Inside a driven wheel, this part closes the motor and ties the fixed spindle to the plate that carries the wheel. From the spindle's end face, z 0: the spindle has a 126 mm bore and is 160 mm across; the plate's seat, also 160 mm, is at z 31. Six M8 screws on a 143 mm circle pass from plate to spindle.

A 47 by 9 mm rotor bearing lies just inside z 0. A 16 N m brake, 92 by 22 mm, starts at z 4 and has three M5 screws on an 80 mm circle. The motor's windings end at z -13. Four 7 mm leads enter side by side through the rim at 14 mm pitch, in bushes 12 mm across, and go on to the windings and brake. The plate's seat bears 5.9 kN at the tyre, 161 mm away, and 2.4 kN sideways at the ground, 300 mm below. Spray reaches it. Needed: 160 a year, four in a robot.

The load makes this a thick ring rather than a lid: 5.9 × 0.161 + 2.4 × 0.3 = 1.67 kN m cross it. The most loaded of the six M8 screws sees 4 × 1.67 / (6 × 0.143) = 7.8 kN, so the faces stay clamped. The rim is 19 mm thick and 31 mm high, turned from 6061-T6 bar in two chuckings.

Bearing seat and pilot are on the same side and are cut in one holding, so the rotor runs true to the stator. The web round the bearing is 13 mm thick. It stops 4 mm short of the windings and gives the brake's M5 screws full thread. A 122 mm recess takes the brake, with room round it for wires.

The leads enter through four 12 mm holes between two of the clamping screws, with 4.2 mm of metal left beside the outer ones. Four 8 mm holes in the web let wires through to the windings. Both end faces are plain and go together with flange sealant; with the leads' rubber bushes, it keeps the spray out of motor and brake.

The model, in CadQuery:

```python
"""End shield. The spindle's end face, z 0 in the brief, is at z = 120 here, and z rises toward the plate.
The part is fitted turned by LEAD_TURN about z, which brings its screw holes onto the spindle's."""

import math
import cadquery as cq

FIT = 0.06
SPINDLE_ZS = (24, 120)
SPINDLE_D = 160
ROTOR_BEARING = (30, 47, 9)
ROTOR_BEARING_ZS = (41, 111)
BRAKE_Z = 124
BRAKE_PCD = 80
SHIELD_TOP = 151
SPINDLE_PCD = 143
LEAD_TURN = 30
LEAD_Z = 138
LEAD_R = 54
LEAD_XS = (-21, -7, 7, 21)
HUB_BUSH = (12, 10)
CLEAR = {8: 9}

SHIELD_PILOT = 126
SHIELD_Z, SHIELD_RECESS = ROTOR_BEARING_ZS[1], 122
SEAT_TOP = SHIELD_Z + ROTOR_BEARING[2] + 0.3
END_SHIELD = [
    (ROTOR_BEARING[1] / 2, SHIELD_Z),
    ((SHIELD_PILOT - FIT) / 2, SHIELD_Z),
    ((SHIELD_PILOT - FIT) / 2, SPINDLE_ZS[1]),
    ((SPINDLE_D - FIT) / 2, SPINDLE_ZS[1]),
    ((SPINDLE_D - FIT) / 2, SHIELD_TOP),
    (SHIELD_RECESS / 2, SHIELD_TOP),
    (SHIELD_RECESS / 2, BRAKE_Z),
    (43 / 2, BRAKE_Z),
    (43 / 2, SEAT_TOP),
    (ROTOR_BEARING[1] / 2, SEAT_TOP),
]
WINDING_LEADS = [(x, -math.sqrt(LEAD_R ** 2 - x * x)) for x in LEAD_XS]

# Turned body, with both outer rims, the pilot, the bearing seat and the recess chamfered
body = (
    cq.Workplane("XZ")
    .polyline(END_SHIELD)
    .close()
    .revolve(360, (0, 0, 0), (0, 1, 0))
)
body = body.edges(cq.selectors.RadiusNthSelector(-1)).chamfer(0.5)
body = body.faces("<Z").edges().chamfer(0.5)
body = body.faces(">Z").edges(cq.selectors.RadiusNthSelector(0)).chamfer(0.5)

# Screw holes to the spindle
body = (
    body.copyWorkplane(cq.Workplane("XY", origin=(0, 0, SHIELD_TOP)))
    .polarArray(SPINDLE_PCD / 2, 0, 360, 6)
    .hole(CLEAR[8])
)

# Brake screws, M5, and winding leads
brake_face = cq.Workplane("XY", origin=(0, 0, BRAKE_Z))
body = (
    body.copyWorkplane(brake_face)
    .polarArray(BRAKE_PCD / 2, 90, 360, 3)
    .hole(5)
)
body = (
    body.copyWorkplane(brake_face)
    .pushPoints(WINDING_LEADS)
    .cskHole(8, 9, 90)
)

# Bush holes through the side wall
result = (
    body.copyWorkplane(cq.Workplane("XZ", origin=(0, -SPINDLE_D / 2, 0)))
    .pushPoints([(x, LEAD_Z) for x in LEAD_XS])
    .hole(HUB_BUSH[0], SPINDLE_D / 2 - LEAD_R)
)
```
